- Visible outer half of a dinosaur figure's right hind leg, in mid-step with its heel raised.
- Datum: ground under the figure's middle; x to the rear, y to the right, z up.
- Inside runs a 38.1 mm square steel post at y 240, from (x 535, z 57) by a hock at (595, 165) to (415, 450). A level 31.75 mm tube joins its top from the body.
- Foot flange: 100 x 100 mm with 15 mm corner radii, round the post's foot. A pad of the same outline lies between it and the base. Its bolt heads reach z 66.
- The foot rests on a base at z 38.
- It is glued to the post, to an inner half and to the scaled torso, up to about z 680.
- Two separate claws are glued on its toes.
- No load but its own weight. A weatherproof coating follows.
- 30 per year, interchangeable.

The steel post carries the figure, so this piece only has to look right and stay put. Moulded foam repeats the scales, toes and creases on every copy.

The leg is parted along its own middle, and this half leaves the mould outward. The gap between its two toes, over 10 mm deep, and the scale grooves near the parting are undercut that way, so the mould needs a lining of silicone rubber that peels off them. The room for the post is open toward the parting, so it needs no slide, and the half can be pushed on from the side once the frame stands.

The pocket ends at the post's outer face, y 259, which gives a flat area for glue. At the ankle 44 mm of foam remains outside it. A wider pocket at the foot clears flange and bolt heads by 1 mm. Its upright corners are rounded to 16 mm, to follow the flange's. A square rear outer corner would lie 108.5 mm from the middle of the foot's section, where the foam ends at 108.4 mm or less, and would break through the skin at the base. The rounded one leaves about 4 mm of foam at the thinnest. The upper end is hollowed 2 mm outside the torso's sculpted surface, to which the torso's scales rise. Hollowed only to the bottom of their grooves, it would have the scales standing 2.4 mm into it and holding it off. This way no scale needs paring, and the post's outer face stops the half as it is pushed on. The glue at this end must be a gap-filling one, such as a thick polyurethane: it lies about 2 mm deep over the scales and 4 mm over the grooves, and is smoothed along the leg's edge before the coating.

The model, in CadQuery:

```python
"""Right hind outer."""

import math
import cadquery as cq

BASE_TUBE = 38.1
POST_TUBE = 38.1
TUBE = 31.75
PLATE = 6.35
THICK = 12.7
FLANGE, FLANGE_CORNER = 100, 15
FLANGE_Z = BASE_TUBE + THICK + PLATE
RAIL_Y, RAIL_Z, POST_TOP = 75, 429, 450  # the torso's two rails
RAIL_BOTTOM = RAIL_Z - TUBE / 2
RIGHT_HIND_X = 425
# y of the leg's post, and its line (x, z) from the flange to the outrigger
POST_Y, POST_LINE = 240, [(535, FLANGE_Z), (595, 165), (RIGHT_HIND_X - 10, POST_TOP)]
TRUNK_ROWS = [
    (-780, 88, 112, 660, 905, 775, 2.2, 2.2),
    (-690, 42, 140, 618, 922, 762, 2.2, 2.1),
    (-620, 12, 149, 584, 920, 742, 2.1, 2.1),
    (-550, 0, 150, 545, 892, 710, 2.0, 2.1),
    (-480, 0, 154, 502, 852, 672, 2.0, 2.1),
    (-430, 0, 162, 466, 826, 635, 2.0, 2.1),
    (-370, 0, 180, 385, 806, 590, 2.0, 2.3),
    (-280, 0, 208, 300, 798, 548, 1.9, 2.4),
    (-150, 0, 238, 258, 803, 520, 1.9, 2.4),
    (0, 0, 268, 250, 813, 510, 1.9, 2.4),
    (120, 0, 268, 266, 814, 515, 1.9, 2.4),
    (250, 0, 238, 302, 794, 530, 2.0, 2.3),
    (400, 0, 198, 343, 746, 535, 2.1, 2.2),
    (530, 0, 160, 366, 692, 525, 2.1, 2.2),
    (660, 0, 131, 376, 640, 507, 2.1, 2.1),
    (815, -30, 104, 384, 600, 492, 2.1, 2.1),
]
TRUNK_RELIEF = [
    ((-330, 690, -290, 560), 85, 22),  # shoulder blade
    ((-190, 730, -150, 640), 55, 14),
    ((-440, 770, -420, 640, -425, 500), 22, -8),  # crease between neck and shoulder
    ((-370, 450, -290, 370), 60, 10),  # breast
    ((-130, 740, -85, 620, -75, 500), 26, -13),  # fold behind the shoulder
    ((-80, 500, -45, 425, 15, 395, 85, 425, 140, 510), 20, 13),  # slack fold under the flank
    ((-50, 520, -20, 462, 25, 442, 80, 470, 115, 530), 17, -7),
    ((-80, 430, -35, 365, 30, 345, 110, 385), 20, -11),
    ((20, 620, 30, 520), 60, 9),  # ribs
    ((175, 680, 170, 520), 28, -12),  # fold before the thigh
    ((250, 700, 380, 660), 65, 18),  # hip bone
    ((-330, 815, -100, 820, 120, 826, 260, 800), 18, 8),  # backbone
]
TOE = [(-80, 4), (-48, 19), (-12, 23.5), (12, 20.5)]
TOE_COUNT, TOE_X, TOE_Y = 4, 398, 232  # count, x and y of the middle
TOE_PITCH, TOE_FAN, TOE_DROP, TOE_Z, TOE_ARC = 43.5, 5, 17, 63, 4
LEG_ROWS = [
    (BASE_TUBE, 232, 86, 398, 602, 495, 3.0, 3.2),
    (65, 232, 88, 402, 655, 505, 2.4, 3.2),
    (92, 232, 82, 430, 675, 540, 2.2, 2.8),
    (120, 233, 73, 480, 700, 585, 2.2, 2.3),
    (160, 235, 68, 520, 712, 612, 2.1, 2.1),
    (220, 235, 68, 485, 660, 570, 2.1, 2.1),
    (300, 233, 77, 410, 598, 502, 2.1, 2.1),
    (380, 222, 90, 335, 548, 440, 2.1, 2.1),
    (450, 204, 98, 275, 530, 405, 2.1, 2.1),
    (530, 188, 94, 240, 520, 370, 2.1, 2.1),
    (600, 162, 88, 232, 505, 360, 2.1, 2.1),
    (660, 130, 70, 245, 465, 350, 2, 2),
    (710, 90, 36, 290, 400, 345, 2, 2),
]
LEG_GRAIN = [(0, 20, 30), (110, 17, 40), (180, 17, 40), (240, 27, 28), (730, 28, 32)]
GROOVE, SCALE_TOP = 2.4, 0.66  # depth of the lines between scales; a scale's flat top as a share of its width
CREASE_W = 9
CREASE_DEPTH = 7
SEAT_PLAY = 2  # from the torso's sculpted surface to the leg's seat, whose flat facets dip toward the scales; glue fills it
LEG_CREASES = [
    (600, 146, 622, 126, 570, 114, 509, 88), (640, 100, 600, 88, 560, 70), (520, 160, 539, 140, 536, 112, 515, 78), (470, 166, 485, 144, 460, 114, 442, 88),
    (128, 215, 134, 170, 136, 125, 128, 85), (150, 215, 156, 170, 158, 125, 150, 90),
]


def random_numbers(seed):
    """Repeatable random numbers from 0 to 1, by the Mersenne Twister."""
    size, mask = 624, 0xFFFFFFFF
    state = [19650218]
    for k in range(1, size):
        state.append((1812433253 * (state[-1] ^ (state[-1] >> 30)) + k) & mask)
    i = 1
    for factor, extra, rounds in ((1664525, seed, size), (1566083941, None, size - 1)):
        for _ in range(rounds):
            mixed = state[i] ^ ((state[i - 1] ^ (state[i - 1] >> 30)) * factor)
            state[i] = (mixed + (-i if extra is None else extra)) & mask
            i += 1
            if i == size:
                state[0], i = state[-1], 1
    state[0] = 0x80000000
    k = 0
    while True:
        pair = []
        for _ in range(2):
            word = (state[k] & 0x80000000) | (state[(k + 1) % size] & 0x7FFFFFFF)
            state[k] = state[(k + 397) % size] ^ (word >> 1) ^ (0x9908B0DF if word & 1 else 0)
            word = state[k]
            word ^= word >> 11
            word ^= (word << 7) & 0x9D2C5680
            word ^= (word << 15) & 0xEFC60000
            word ^= word >> 18
            pair.append(word)
            k = (k + 1) % size
        yield ((pair[0] >> 5) * 67108864 + (pair[1] >> 6)) / 9007199254740992


def running(steps):
    """The running total of steps, from 0."""
    run = [0]
    for step in steps:
        run.append(run[-1] + step)
    return run


def through(rows, station):
    """The row at a station, on curves that pass through the given rows and never overshoot them."""
    k = min(max(sum(row[0] <= station for row in rows) - 1, 0), len(rows) - 2)
    near = [(rows[i], rows[i + 1]) for i in (max(k - 1, 0), k, min(k + 1, len(rows) - 2))]
    step = rows[k + 1][0] - rows[k][0]
    t, out = (station - rows[k][0]) / step, []
    for column in range(1, len(rows[k])):
        before, here, after = ((b[column] - a[column]) / (b[0] - a[0]) for a, b in near)
        p, q = (2 * rate * here / (rate + here) if rate * here > 0 else 0 for rate in (before, after))
        out.append(rows[k][column] + step * (here * t * t * (3 - 2 * t) + p * t * (1 - t) ** 2 + q * t * t * (t - 1)))
    return out


def rise(relief, x, z):
    """How far the swellings and folds lift the hide at a place of the side view."""
    total = 0
    for line, width, height in relief:
        spots, spot = [complex(*pair) for pair in zip(line[::2], line[1::2])], complex(x, z)
        feet = [a + (b - a) * min(max(((spot - a) / (b - a)).real, 0), 1) for a, b in zip(spots, spots[1:])]
        total += height * math.exp(-(min(abs(spot - foot) for foot in feet) / width) ** 2)
    return total


def hull(rows, relief=(), upright=False):
    """The sculpted surface through rows, as a function of the station and the turn (0 to 1) round it."""
    def point(station, turn, inset=0):
        middle, half, low, high, widest, above, below = through(rows, station)
        across, up = math.sin(math.tau * turn), math.cos(math.tau * turn)
        height, power = (high - widest, above) if up > 0 else (widest - low, below)
        radius = (abs(across / half) ** power + abs(up / height) ** power) ** (-1 / power)
        radius += rise(relief, station, widest + radius * up) - inset
        y, z = middle + radius * across, widest + radius * up
        return cq.Vector(z, y, station) if upright else cq.Vector(station, y, z)
    return point


def scale_rows(point, start, end, grain):
    """Stations of the lines between the rows of scales, evenly spaced over the surface."""
    fine = [start + (end - start) * k / 120 for k in range(121)]
    rings = [[point(station, k / 8) for k in range(8)] for station in fine]
    run = running(sum((p - q).Length for p, q in zip(a, b)) / 8 / through(grain, s)[0] for a, b, s in zip(rings, rings[1:], fine))
    count = round(run[-1])
    return [start, *(through(list(zip(run, fine)), run[-1] * k / count)[0] for k in range(1, count)), end]


def scale_cuts(point, station, length, stagger, dice):
    """Turns at which one row is parted into scales of about that length."""
    ring = [point(station, k / 96) for k in range(97)]
    run = running((a - b).Length for a, b in zip(ring, ring[1:]))
    count, table = max(round(run[-1] / length), 6), [(s, k / 96) for k, s in enumerate(run)]
    return [through(table, run[-1] * (k + 0.25 + stagger + (-0.2 + 0.4 * next(dice))) / count)[0] for k in range(count)]


def one_scale(rim, share):
    """A flat-topped scale on a rim of corners: its top, that share of its width, and its flanks, all plane."""
    centre = sum(rim, cq.Vector()) * (1 / len(rim))
    normal = sum(((p - centre).cross(q - centre) for p, q in zip(rim, rim[1:] + rim[:1])), cq.Vector()).normalized()
    height = max(GROOVE, max((p - centre).dot(normal) for p in rim) + GROOVE / 3)
    apex = centre + normal * (height / (1 - share))
    top = [apex + (p - apex) * (height * share / (1 - share) / (apex - p).dot(normal)) for p in rim]
    return [top, *([rim[k - 1], rim[k], top[k], top[k - 1]] for k in range(len(rim)))]


def scale_corners(point, stations, cuts, grain):
    """For each line between two rows, its corners by their turn. They zigzag, which makes the scales six-sided."""
    lines = []
    for k, station in enumerate(stations):
        marks = sorted((turn, row) for row in (k - 1, k) if 0 <= row < len(cuts) for turn in cuts[row])
        along, around = through(grain, station)
        pitch = (stations[k + 1] - stations[k - 1]) / 2 if 0 < k < len(cuts) else 0
        lines.append({})
        for (before, _), (turn, row), (after, _) in zip(marks[-1:] + marks, marks, marks[1:] + marks[:1]):
            behind, ahead = (turn - before) % 1 * len(marks), (after - turn) % 1 * len(marks)
            zigzag = (1 if row == k else -1) * min(behind, ahead, 1) * min(along / around, around / along) ** 2 / 4
            wave = 0.35 * math.sin(4 * math.tau * turn + k / 2.5) * min(k, len(cuts) - k, 3) / 3
            spread = (max(0.3 - behind, 0) - max(0.3 - ahead, 0)) / len(marks) / 2
            lines[k][turn] = point(station + pitch * (zigzag + wave), turn + spread, GROOVE)
    return lines


def sewn(faces):
    return cq.Solid.makeSolid(cq.Shell.makeShell([cq.Face.makeFromWires(cq.Wire.makePolygon(corners, close=True)) for corners in faces]))


def scaled(point, start, end, grain, share=SCALE_TOP):
    """The solid inside an upright sculpted surface between two stations, covered with scales."""
    dice, stations = random_numbers(3), scale_rows(point, start, end, grain)
    middles = [(a + b) / 2 for a, b in zip(stations, stations[1:])]
    cuts = [scale_cuts(point, middle, through(grain, middle)[1], 0.5 * (k % 2), dice) for k, middle in enumerate(middles)]
    lines = scale_corners(point, stations, cuts, grain)
    faces = [list(lines[0].values()), list(lines[-1].values())]
    for row, turns in enumerate(cuts):
        for a, b in zip(turns, turns[1:] + turns[:1]):
            near, far = ([line[t] for t in sorted(line, key=lambda t: (t - a) % 1) if (t - a) % 1 <= (b - a) % 1] for line in lines[row:row + 2])
            faces += one_scale(near + far[::-1], share)
    return sewn(faces)


def bare(point, start, end, steps, inset=GROOVE, round_steps=48):
    """The same solid without scales, at the level of its grooves unless another inset is given: the seat of what is glued onto it."""
    rings = [[point(start + (end - start) * k / steps, (j + 0.5) / round_steps, inset) for j in range(round_steps)] for k in range(steps + 1)]
    faces = [rings[0], rings[-1]]
    for a, b in zip(rings, rings[1:]):
        faces += [corners for j in range(round_steps) for corners in ([a[j - 1], a[j], b[j]], [a[j - 1], b[j], b[j - 1]])]
    return sewn(faces)


def wedge(rings):
    """A solid through a row of triangles."""
    return sewn([rings[0], rings[-1], *(corners for a, b in zip(rings, rings[1:]) for j in range(3) for corners in ([a[j - 1], a[j], b[j]], [a[j - 1], b[j], b[j - 1]]))])


def crease(point, line, width=CREASE_W, depth=CREASE_DEPTH):
    """A V-groove along a line of (station, degrees) on the right of a sculpted surface; it runs out at both ends."""
    table, last = list(zip(range(len(line)), line[::2], line[1::2])), 2 * len(line) - 4
    places = [(station, degrees / 360) for station, degrees in (through(table, k / 4) for k in range(last + 1))]
    top, rings = [point(*place, -3) for place in places], []
    for k, place in enumerate(places):
        floor = point(*place, depth * min(k + 0.3, last - k + 0.3, 2.5) / 2.5)
        aside = (top[min(k + 1, last)] - top[max(k - 1, 0)]).cross(top[k] - floor).normalized() * (width / 2)
        rings.append([top[k] - aside, top[k] + aside, floor])
    return wedge(rings)


FAR = 2000
TRUNK = hull(TRUNK_ROWS, TRUNK_RELIEF)
LEG = hull(LEG_ROWS, upright=True)


def across(outline, y):
    """An outline (x, z) of the side view, run through from one y to another."""
    return cq.Workplane("XZ", origin=(0, y[1], 0)).polyline(outline).close().extrude(y[1] - y[0])


def outrigger_notch(top):
    """Room for the leg's outrigger and the top of its post."""
    corner = (POST_LINE[-1][0] - 26, RAIL_Y, RAIL_BOTTOM - 2)
    return cq.Workplane(origin=corner).box(60, POST_Y + POST_TUBE / 2 - RAIL_Y, top - corner[2], centered=False)


def flange_room():
    """Room for the foot's flange and bolt heads, 1 mm clear all round. Its corners follow the flange's; a square one would break through the skin."""
    return (
        cq.Workplane(origin=(POST_LINE[0][0], POST_Y, 0))
        .box(FLANGE + 2, FLANGE + 2, FLANGE_Z + 10, centered=(True, True, False))
        .edges("|Z")
        .fillet(FLANGE_CORNER + 1)
    )


def rounded_point(run):
    """A smooth solid about z through a run of (place, radius)."""
    (root, root_r), (tip, _) = run[0], run[-1]
    return (
        cq.Workplane("XZ")
        .moveTo(root_r, root)
        .spline([(radius, place) for place, radius in run[1:]], includeCurrent=True)
        .lineTo(0, tip)
        .lineTo(0, root)
        .close()
        .revolve(360, (0, 0, 0), (0, 1, 0))
    )


def claw_places():
    return [
        cq.Location((TOE_X + TOE_ARC * k * k, TOE_Y + TOE_PITCH * k, TOE_Z))
        * cq.Location((0, 0, 0), (0, 0, 1), -TOE_FAN * k)
        * cq.Location((0, 0, 0), (0, 1, 0), -90 - TOE_DROP)
        for k in (toe - (TOE_COUNT - 1) / 2 for toe in range(TOE_COUNT))
    ]


def toes():
    toe = rounded_point(TOE).val()
    first, *others = [toe.moved(place * cq.Location((0, 0, 0), (0, 0, 1), 180)) for place in claw_places()]
    return first.fuse(*others)


def leg_hide():
    return scaled(LEG, LEG_ROWS[0][0], LEG_ROWS[-1][0], LEG_GRAIN).fuse(toes()).clean()


def trunk_room():
    """Room for the torso with its scales, where the leg is glued onto it."""
    return bare(TRUNK, 160, 610, 15, -SEAT_PLAY)


def outer_half():
    """The outer half of the leg, parted along its middle."""
    middle = [(row[1], row[0]) for row in LEG_ROWS if row[0] <= POST_TOP]
    parting = [(LEG_ROWS[0][1], 0), *middle[1:], (0, POST_TOP + 15), (0, FAR), (FAR, FAR), (FAR, 0)]
    return cq.Workplane("YZ", origin=(-FAR, 0, 0)).polyline(parting).close().extrude(2 * FAR)


def post_room():
    """Room for the leg's post, its flange and its outrigger."""
    inside = min(POST_Y - POST_TUBE / 2, *(row[1] - 1 for row in LEG_ROWS if row[0] <= POST_TOP))
    outside = POST_Y + POST_TUBE / 2
    room = []
    for a, b in zip(POST_LINE, POST_LINE[1:]):
        r = POST_TUBE / 2 * math.hypot(b[0] - a[0], b[1] - a[1]) / (b[1] - a[1])
        room.append(across([(a[0] - r, a[1]), (a[0] + r, a[1]), (b[0] + r, b[1]), (b[0] - r, b[1])], (inside, outside)))
    return [*room, flange_room(), outrigger_notch(POST_TOP + 8)]


creases = [crease(LEG, line) for line in LEG_CREASES]
side = outer_half().val().cut(*creases, *(room.val() for room in post_room()), trunk_room())
part = leg_hide().intersect(side).clean()
result = cq.Workplane(obj=max(part.Solids(), key=lambda solid: solid.Volume()))  # crumbs that a seat cuts loose are dropped
```
